- A robot's inner link turns on its pedestal. This part shuts the gap between the link's underside and the steel flange below, against dropped screws.
- It turns with the link, ±132°. It takes no blow from the end stops, whose buffers stand on the pedestal and come no nearer the shoulder axis than 109 mm.
- Datum: the shoulder axis on the link's underside, x along the link.
- The fixed flange is 131 mm across, and its rim lies 5 mm below the link. Inside the rim a hub, 78 mm across, rises to 0.5 mm below the link.
- The link's reducer bore is 90 mm, with a 0.5 mm chamfer, and must stay open.
- The link's shoulder is 128 mm across. A block on its tail starts at x = -62.
- Toward the elbow, the link's lower edge is about 57 to 58 mm from its centreline.
- M4 threads in the link: four on a 108 mm circle at 45°, two at (70, ±48).
- Yearly need: 400.

Of the 5 mm between link and flange, the plate fills 4 and leaves 1 mm to run in. The screws therefore can't stand proud. They are countersunk M4, and their 9.2 mm sinks go about 2.4 mm deep, which 4 mm plate holds with metal to spare.

The outline is a disc of R62, which ends at the tail block, joined to a rectangle that runs to x = 87 and 58 mm to each side, nearly flush with the link. Its far corners swing at R103, 6 mm inside the buffers. The opening of R46 clears the reducer's chamfered bore by 0.5 mm.

Mild steel, laser cut, stays flat over this width. It is blackened, which adds next to nothing in a 1 mm gap.

CAD program (CadQuery, mm):

```python
"""Stop plate. The dark plate under the shoulder: it shuts the gap over the J1 flange to 1 mm, and passes inside the end stops' buffers.

z = 0 is its lower face, where the screws are sunk; the link's underside is at z = 4.
"""

import math
import cadquery as cq


def polar(r, angle):
    return r * math.cos(math.radians(angle)), r * math.sin(math.radians(angle))


def bolt_circle(pcd, count, first=0, centre=(0, 0)):
    return [(centre[0] + x, centre[1] + y) for x, y in (polar(pcd / 2, first + 360 * k / count) for k in range(count))]


def both_sides(half):
    """A list of (x, y, ...) completed by its mirror image about the x axis."""
    return half + [(x, -y, *rest) for x, y, *rest in reversed(half) if y]


CLEAR = {3: 3.4, 4: 4.5, 5: 5.5, 8: 9}
outer, inner, reach, half, thick = 62, 46, 87, 58, 4
STOP_PLATE_SCREWS, SUNK_HEAD = bolt_circle(108, 4, 45) + both_sides([(70, 48)]), 9.2

tongue = (
    cq.Workplane("XY")
    .box(reach, 2 * half, thick, centered=(False, True, False))
    .edges("|Z")
    .fillet(4)
)

plate = (
    cq.Workplane("XY")
    .circle(outer)
    .extrude(thick)
    .union(tongue)
    .faces("<Z")
    .workplane(origin=(0, 0, 0))
    .hole(2 * inner)
    .pushPoints(STOP_PLATE_SCREWS)
    .cskHole(CLEAR[4], SUNK_HEAD, 90)
)

result = plate
```
